A sheet-steel guard covers the gears beside each wheel of a heavy lifting gantry. Two M8 bolts draw its 3 mm front plate towards the axle plate behind. Something has to keep the two apart, or the sheet would bend in when the bolts are tightened.

What it must do:
- hold the plates' facing sides 76 mm apart at each bolt;
- let the M8 bolt pass right through; the front plate's hole is 9 mm;
- bear a bolt tension of 25 kN;
- stay within 20 mm of the bolt's axis, to keep clear of the guard's wall;
- live in gear grease.

We need 80 a year.

This is a spacer in pure compression, so a length of steel tube does it, sawn square to 76 mm. There is nothing else to machine.

I take 16 mm tube with a 3 mm wall. The 10 mm bore leaves 1 mm round the bolt, enough to forgive a hole that is slightly out of place. The section is 122 mm², so 25 kN gives 204 MPa, well under the 355 MPa at which S355 yields. With a 1.5 mm wall the same tube would see 366 MPa and shorten as the bolt is tightened.

At 8 mm radius it stays well clear of the guard's wall. It is welded to the front plate, so it cannot fall among the gears when the guard comes off.

CAD program (build123d, mm):

```python
"""Guard post."""

from build123d import *

GUARD_W = 76
GUARD_POST_D = 16
GUARD_POST_WALL = 3
STANDING = (Align.CENTER, Align.CENTER, Align.MIN)


def rod(d, z0, z1, plane=Plane.XY, mode=Mode.ADD):
    """A round boss or bore along the plane's normal."""
    with Locations(plane.offset(z0)):
        Cylinder(d / 2, z1 - z0, align=STANDING, mode=mode)


with BuildPart() as part:
    rod(GUARD_POST_D, 0, GUARD_W)
    rod(GUARD_POST_D - 2 * GUARD_POST_WALL, 0, GUARD_W, mode=Mode.SUBTRACT)

result = part.part
```
